This part lets one screw hold a precision slide where it has been set, without pushing it sideways.
- Datum: mid travel, at the fixed base's underside; x along the travel, z up; mm.
- The carriage's edge has two #2-56 threads at x ±4.05, z 10.5. Its seating land spans z 8.55 to 12.7 and stands 0.1 outside the base's edge.
- The base's edge has a #2-56 lock screw at x 0, z 2.8, with washers 4.75 in diameter. Tightened, it pulls about 450 N.
- The carriage moves 6.35 one way and 6.75 the other. Unlocked, nothing may rub or catch.
- Locked, it holds 30 N along x.
- Other parts slide past below z 0 and above z 12.7.
- Air, alcohol wiping, some vacuum; 900 needed yearly.

The part must be stiff along the travel and yield easily across it, so it is a flat foil of hard 301 stainless, 0.1 mm thick. The lock screw bends it across the 0.1 mm step and pinches it on the base. Friction of 0.15 on one face then holds 450 × 0.15 = 68 N.

The slot is 2.7 wide with 13.3 mm between its end centres. Round a 2.18 mm screw that allows 6.9 mm each way, so the slot's ends never act as the stop. The outline is 18.3 × 12.1 mm with R 2.5 corners. It stays 0.3 mm inside both limits in height and leaves 1.15 mm of metal below the slot and at its ends.

I stamp it from strip, with holes and slot pierced at one station and the outline blanked at the next. Electropolishing takes off the burrs, which would otherwise scratch the base and spoil the grip.

The part in FreeCAD (millimetres):

```python
"""Foil, drawn lying flat: x along the travel, y up from the base's underside (the brief's z), z outward through the thickness."""

import FreeCAD as App
import Part
from FreeCAD import Vector

UNC2_CLEAR = 2.4


def grid(xs, ys):
    return [(x, y) for x in xs for y in ys]


def both(v):
    return (-v, v)


HEIGHT = 12.7
FOIL_X = 4.05
LOCK_Z, FOIL_SCREW_IN = 2.8, 2.2
FOIL_HOLES = grid(both(FOIL_X), [HEIGHT - FOIL_SCREW_IN])
FOIL, FOIL_T, SLOT_L, SLOT_W = (18.3, 12.1, 2.5), 0.1, 13.3, 2.7


def slot(length, width, y, height):
    x, r = length / 2, width / 2
    wire = Part.Wire([
        Part.LineSegment(Vector(-x, y - r, 0), Vector(x, y - r, 0)).toShape(),
        Part.Arc(Vector(x, y - r, 0), Vector(x + r, y, 0), Vector(x, y + r, 0)).toShape(),
        Part.LineSegment(Vector(x, y + r, 0), Vector(-x, y + r, 0)).toShape(),
        Part.Arc(Vector(-x, y + r, 0), Vector(-x - r, y, 0), Vector(-x, y - r, 0)).toShape(),
    ])
    return Part.Face(wire).extrude(Vector(0, 0, height))


width, depth, radius = FOIL
foil = Part.makeBox(width, depth, FOIL_T, Vector(-width / 2, (HEIGHT - depth) / 2, 0))
corners = [e for e in foil.Edges if e.BoundBox.XLength < 0.01 and e.BoundBox.YLength < 0.01]
foil = foil.makeFillet(radius, corners)

foil = foil.cut(slot(SLOT_L, SLOT_W, LOCK_Z, FOIL_T))
for x, y in FOIL_HOLES:
    foil = foil.cut(Part.makeCylinder(UNC2_CLEAR / 2, FOIL_T, Vector(x, y, 0)))

result = foil
Part.show(result)
```
